The fixed housing of a table-top robot arm, 400 a year, stands in cardboard dust; sizes are in mm from the turning axis at the table, x forward, z up. It takes four M10 table screws (150 square) and 6 mm pins at x ±84, y −60; from below a 90 reducer at z 170.5 (twelve M3 on 84), a motor plate at z 130 (M4 at x 36, y ±48 and x 62, y ±41), a stop post at x −55.5, z 164.5 (M6 at y ±21), a cable bracket and two earth screws at y 69, z 24, the encoder board's tray at y −69, z 24 (all M4) and a floor plate; behind, a connector panel at x −98 (M4, 142 by 86 about z 107) and four M8 air unions; at each side a 100 by 124 hatch, and on the right an M5 earth screw at x 82, z 31. The arm turns just above z 211.5, and its shoulder's neck, up to 160 across, turns inside the housing's top, down to z 178.5. It tips the housing with 157 N·m, twists it with 74, and its stop can push the post with 5.5 kN.

The tipping moment has to get from a 90 mm reducer to screws 150 mm apart: 157 / 0.15 is about 1.05 kN, shared by two M10 screws. A square foot that narrows into a round top follows that path and meets the turning arm with an even seam.

I cast it in A356 in sand. The room inside is wider than the mouth under it, so a steel core could not be drawn out, while a sand core is broken up. Walls are 4.5 mm.

The deck is 6.5 mm thick at the reducer, which gives its M3 screws two diameters of thread, and a seat 4 mm deep centres the ring. The motor plate's pillars hang from the same deck. Reducer, motor and post all seat on faces that look down, so the mill reaches them through the open foot. The M10 threads are 17 mm deep in heavy corner bosses. The hatches lie in 2 mm recesses, flush with the sides.

CAD program (CadQuery, mm):

```python
"""Base."""

import math
import cadquery as cq


def at(x, y, z):
    return cq.Location(cq.Vector(x, y, z))


BACK = cq.Location((0, 0, 0), (0, 1, 0), -90)
LEFT = cq.Location((0, 0, 0), (1, 0, 0), -90)
RIGHT = cq.Location((0, 0, 0), (1, 0, 0), 90)
DOWN = cq.Location((0, 0, 0), (1, 0, 0), 180)
HERE = at(0, 0, 0)
WALL = 4.5
STOCK = 2
LEAD = 0.5
PILOT = 1.5
GAP = 1.5
PITCH = {3: 0.5, 4: 0.7, 5: 0.8, 6: 1, 8: 1, 10: 1.5}
GEAR_D, GEAR_RING, GEAR_LENGTH, GEAR_HUB = 90, 19.5, 29, 70
RING_PCD, RING_N, RING_M = 84, 12, 3
J1_FACE = 180
J1_FIXED = at(0, 0, J1_FACE) * DOWN
J1_CENTRES, J1_PLATE_FACE = 57.5, 55
J1_BOLTS = ((-21.5, 48), (-21.5, -48), (4.5, 41), (4.5, -41))
PLATE_THICK = 5  # a motor plate gives the motor's screws one diameter of thread
J1_STOP = 55.5
J1_PAD = (15, 7, 9)  # along the radius, thick, high
POST_T = 15
POST_STEM = (8, 22)
POST_FOOT = (58, 10)
POST_BOLTS = 42
RING_Z, RING_R = 212, 91.5  # the J1 seam
BASE_FRONT, BASE_HALF, BASE_CORNER = 101, 94, 18
FOOT_BOLTS = 150  # four M10 from below
BASE_FLARE = ((137, 40), (131, 88), (120, 135), (107, 176), (RING_R - 1, RING_Z + STOCK))
NECK_X, NECK_HALF, NECK_LOW, NECK_TOP, NECK_BLEND = -98, 50, 24, 188, 5
HATCH_W, HATCH_H, HATCH_Z, HATCH_T, HATCH_EDGE = 100, 124, 105, 2, 6
SOLE_Z = 4
SOLE = ((86, 36, 6), (45, 77, 6), (-45, 77, 6), (-84, 36, 6), (-84, -36, 6), (-45, -77, 6), (45, -77, 6), (86, -36, 6))
PLUG_Z = 107
MARK_WIDE = 2


def outline(place, shape, inset=0):
    """The closed wire round a chain of circles (x, y, radius), moved inward by inset."""
    leave = []
    for (x0, y0, r0), (x1, y1, r1) in zip(shape, (*shape[1:], shape[0])):
        leave.append(math.atan2(y1 - y0, x1 - x0) - math.acos((r0 - r1) / math.hypot(x1 - x0, y1 - y0)))
    path = cq.Workplane(cq.Plane(place))
    for k, ((x, y, r), start, end) in enumerate(zip(shape, (leave[-1], *leave), leave)):
        sweep = (end - start) % math.tau
        first, middle, last = [(x + (r - inset) * math.cos(a), y + (r - inset) * math.sin(a))
                               for a in (start, start + sweep / 2, start + sweep)]
        path = path.lineTo(*first) if k else path.moveTo(*first)
        path = path.threePointArc(middle, last)
    return path.close()


def oblong(width, height, radius, x=0, y=0):
    a, b = width / 2 - radius, height / 2 - radius
    return (x + a, y + b, radius), (x - a, y + b, radius), (x - a, y - b, radius), (x + a, y - b, radius)


def up(place, z):
    return place * at(0, 0, z)


def rod(place, d, z0, z1):
    return cq.Workplane(cq.Plane(up(place, z0))).circle(d / 2).extrude(z1 - z0)


def spun(*profile):
    """A solid of revolution about z through (radius, z); a list among the points is a curved stretch."""
    path = cq.Workplane("XZ").moveTo(*profile[0])
    for part in profile[1:]:
        if isinstance(part, list):
            path = path.lineTo(*part[0]).spline(part[1:], includeCurrent=True)
        else:
            path = path.lineTo(*part)
    return path.close().revolve(360, (0, 0, 0), (0, 1, 0))


def circle_of(place, pcd, count, phase=0.5):
    return [place * cq.Location((0, 0, 0), (0, 0, 1), 360 * (k + phase) / count) * at(pcd / 2, 0, 0)
            for k in range(count)]


def corners(place, width, height):
    return [place * at(a * width / 2, b * height / 2, 0) for a in (1, -1) for b in (1, -1)]


def flank(x, y, z):
    """A place on a link's side, looking outward."""
    return at(x, y, z) * (LEFT if y > 0 else RIGHT)


def face(place):
    """All that stands above a machined face."""
    return cq.Workplane(cq.Plane(place)).box(900, 900, 40, centered=(True, True, False))


def pocket(place, depth, shape):
    return outline(place, shape).extrude(-depth)


def bores(places, d, depth, drill, deep):
    """Holes of d to depth, after a drill that goes deep."""
    tip = drill / 2 * math.tan(math.radians(20))
    tool = spun((0, 0), (0, -deep - tip), (drill / 2, -deep), (drill / 2, -depth), (d / 2, -depth), (d / 2, 0)).val()
    return [tool.moved(place) for place in places]


def taps(places, d, depth):
    return bores(places, d, depth, d - PITCH[d], depth + 2 * PITCH[d])


def reams(places, d, depth):
    return bores(places, d, depth, round(d - 0.2, 1), depth + 1)


def meeting(joined, *parts):
    """The edges of a joined body along which its parts meet."""
    old = cq.Compound.makeCompound([edge for part in parts for edge in part.edges().vals()])
    return joined.edges().filter(
        lambda e: old.distance(cq.Vertex.makeVertex(*e.positionAt(0.5).toTuple())) > 1e-3)


# the middle of the face that the motor plate lies on, looking at the plate
PLATE_SEAT = J1_FIXED * at(J1_CENTRES, 0, J1_PLATE_FACE - PLATE_THICK)
PLATE_BOLTS = [PLATE_SEAT * at(x, y, 0) for x, y in J1_BOLTS]
# the ledge that the reducer's outer ring is bolted to
LEDGE = GEAR_LENGTH - GEAR_RING
SEAT_DEEP, SEAT_R = 4, GEAR_D / 2
SEAT_Z = J1_FACE - LEDGE - SEAT_DEEP
DECK, BASE_SEAM = J1_FACE - PILOT - GAP, at(0, 0, RING_Z - 0.5)
PANEL = at(NECK_X, 0, PLUG_Z) * BACK
PANEL_BOLTS = (142, 86)
PANEL_WINDOW = (112, 52, 9)
HATCHES = [flank(0, side * (BASE_HALF - HATCH_T), HATCH_Z) for side in (1, -1)]
HATCH_BOLTS, HATCH_RECESS = (HATCH_W - 2 * HATCH_EDGE, HATCH_H - 2 * HATCH_EDGE), oblong(HATCH_W + 1, HATCH_H + 1, 6.5)
SOLE_PLACE, SOLE_BOLTS = at(0, 0, SOLE_Z) * DOWN, (124, 124)
AIR_INLETS = [at(-BASE_HALF + 3, 66, z) * BACK for z in (45, 63, 81, 99)]
EARTH = flank(82, 0.5 - BASE_HALF, 31)
SHELF_Y, SHELF_Z, TRAY_X = 69, 24, -8
SHELVES = [at(0, SHELF_Y, SHELF_Z) * DOWN, at(TRAY_X, -SHELF_Y, SHELF_Z) * DOWN]
ANCHOR_BOLTS, BASE_EARTHS, TRAY_BOLTS = (circle_of(SHELVES[k], apart, 2, 0) for k, apart in ((0, 14), (0, 38), (1, 38)))
POST_SEAT, POST_WINDOW = at(-J1_STOP, 0, DECK + 0.5 + J1_PAD[2] - POST_STEM[1]) * DOWN, (POST_T + 0.4, 26, 3.5)
POST_SCREWS = circle_of(POST_SEAT, POST_BOLTS, 2)


def base_plan(inset):
    """The square foot, its back drafted from the parting."""
    a, b, r = BASE_HALF - BASE_CORNER, BASE_FRONT - BASE_CORNER, BASE_CORNER
    plan = ((b, a, r), (2 - a, a, r), (-a, 0, r), (2 - a, -a, r), (b, -a, r))
    return outline(at(0, 0, -STOCK), plan, inset).extrude(RING_Z + 2 * STOCK)


def base_neck(inset):
    """A side outline lofted across the base, crowned at the parting plane y = 0."""
    side = oblong(70, NECK_TOP - NECK_LOW, 8, NECK_X - STOCK + 35, (NECK_TOP + NECK_LOW) / 2)
    half = NECK_HALF - inset
    rows = ((-half, inset), (0, inset - 1.5), (half, inset))
    wires = [outline(at(0, y, 0) * RIGHT, side, row_inset).val() for y, row_inset in rows]
    return cq.Workplane(obj=cq.Solid.makeLoft(wires, True))


def base_skin():
    plan = base_plan(0)
    flare = spun((0, -STOCK), (BASE_FLARE[0][0], -STOCK), list(BASE_FLARE), (0, RING_Z + STOCK))
    body = meeting(plan.intersect(flare), plan, flare).fillet(16)
    neck = base_neck(0)
    skin = meeting(body.union(neck), body, neck).fillet(NECK_BLEND)
    # the undercut between the feet, and the groove over it
    undercut = (
        cq.Workplane("YZ")
        .polyline([(BASE_HALF + 1, 24), (BASE_HALF - 8, 8), (BASE_HALF - 8, -5), (BASE_HALF + 1, -5)])
        .close()
        .extrude(56, both=True)
        .mirror("XZ", union=True)
    )
    groove = (
        cq.Workplane("YZ")
        .polyline([(BASE_HALF + 1, 42), (BASE_HALF - 1.5, 39), (BASE_HALF + 1, 36)])
        .close()
        .extrude(BASE_FRONT, both=True)
        .mirror("XZ", union=True)
    )
    return skin.cut(undercut).cut(groove)


def well(grow):
    """The dish in which the shoulder's neck turns."""
    return spun((0, DECK - grow), (64 + grow / 2, DECK - grow), (84 + grow, 200 - grow / 2), (84 + grow, 230), (0, 230))


def base_room():
    flare = [(r - WALL - 0.3, z) for r, z in BASE_FLARE[:-1]] + [(94, 196)]
    room = (
        base_plan(WALL)
        .intersect(spun((0, 12), (flare[0][0], 12), flare, (0, 196)))
        .union(base_neck(7))
    )
    kept = [
        well(WALL),
        spun((0, DECK), (0, J1_FACE - 13.5), (GEAR_D / 2 + 5, J1_FACE - 13.5), (66, DECK - 6), (76, DECK + 8)),
        *[rod(p, 13, -55, STOCK) for p in PLATE_BOLTS],
        *[rod(p, 26, 0, 25) for p in corners(HERE, FOOT_BOLTS, FOOT_BOLTS)],
        *[rod(p, 15, -8, 5) for p in AIR_INLETS],
        rod(EARTH, 13, -9, -1),
        pocket(up(POST_SEAT, STOCK), 22, oblong(POST_T + 4, POST_FOOT[0] + 4, 4)),
        cq.Workplane("XY").box(50, 28, 10).translate((0, SHELF_Y + 8, SHELF_Z + 3)),
        cq.Workplane("XY").box(50, 28, 10).translate((TRAY_X, -SHELF_Y - 8, SHELF_Z + 3)),
    ]
    for solid in kept:
        room = room.cut(solid)
    for hatch in HATCHES:
        room = room.cut(cq.Workplane(cq.Plane(hatch)).box(HATCH_W + 4, HATCH_H + 4, 12))
        room = room.union(outline(up(hatch, -8), oblong(HATCH_W - 18, HATCH_H - 18, 14)).extrude(14))
    ridge = cq.Workplane("XY").box(130, 24, 24).rotate((0, 0, 0), (1, 0, 0), 45)
    for y in (BASE_HALF, -BASE_HALF):
        room = room.cut(ridge.translate((0, y, 12)))
    mouth = tuple((x - math.copysign(4 if abs(x) > 60 else 8, x), y - math.copysign(8 if abs(x) > 60 else 7, y), r)
                  for x, y, r in SOLE)
    return (
        room
        .union(outline(at(0, 0, -6), mouth).extrude(22))
        .union(outline(up(PANEL, -14), oblong(*PANEL_WINDOW), -6).extrude(22))
        .union(well(0))
        .union(rod(J1_FIXED, GEAR_HUB - 1, 0, 20))
    )


def base_cuts():
    """Faces, bores and pockets."""
    return [
        face(DOWN), pocket(DOWN, SOLE_Z, SOLE),
        spun((0, SEAT_Z), (0, SEAT_Z + SEAT_DEEP), (SEAT_R, SEAT_Z + SEAT_DEEP), (SEAT_R, SEAT_Z + LEAD), (SEAT_R + LEAD, SEAT_Z)),
        rod(up(J1_FIXED, LEDGE), GEAR_HUB + 3, -(LEDGE - PILOT - GAP + 1), 0),
        *[rod(p, 16, 0, STOCK + 1) for p in PLATE_BOLTS],
        face(BASE_SEAM), pocket(at(-J1_STOP, 0, DECK + 0.5), 13.5, oblong(*POST_WINDOW)),
        pocket(up(POST_SEAT, STOCK + 1), STOCK + 1, oblong(POST_T + 7, POST_FOOT[0] + 7, 5.5)),
        *[pocket(up(shelf, STOCK + 1), STOCK + 1, oblong(62, 14, 5.5)) for shelf in SHELVES],
        cq.Workplane(cq.Plane(flank(0, BASE_HALF, RING_Z - 2))).slot2D(6 + MARK_WIDE, MARK_WIDE, 90).extrude(-3.5),  # J1 zero mark
        face(PANEL),
        *[rod(p, 14, 0, 3) for p in AIR_INLETS],
        *[pocket(up(hatch, HATCH_T), HATCH_T, HATCH_RECESS) for hatch in HATCHES],
        rod(EARTH, 11, 0, 1.5),
    ]


def base_holes():
    return [
        *taps(corners(DOWN, FOOT_BOLTS, FOOT_BOLTS), 10, 17), *taps(corners(SOLE_PLACE, *SOLE_BOLTS), 3, 9.5),
        *reams([DOWN * at(x, 60, 0) for x in (84, -84)], 6, 7),  # locating pins
        *taps(circle_of(up(J1_FIXED, LEDGE), RING_PCD, RING_N), RING_M, LEDGE - PILOT),
        *taps(PLATE_BOLTS, 4, 10),
        *taps(POST_SCREWS, 6, 14.5),
        *taps(ANCHOR_BOLTS + BASE_EARTHS + TRAY_BOLTS, 4, 9.5),
        *taps(corners(PANEL, *PANEL_BOLTS), 4, 9),
        *taps(AIR_INLETS, 8, 10.5),
        *[hole for hatch in HATCHES for hole in taps(corners(hatch, *HATCH_BOLTS), 3, 7.5)],
        *taps([EARTH], 5, 11),
    ]


def make_base():
    part = base_skin().cut(base_room())
    for tool in base_cuts():
        part = part.cut(tool)
    return part.cut(cq.Workplane(obj=cq.Compound.makeCompound(base_holes())))


result = make_base()
```
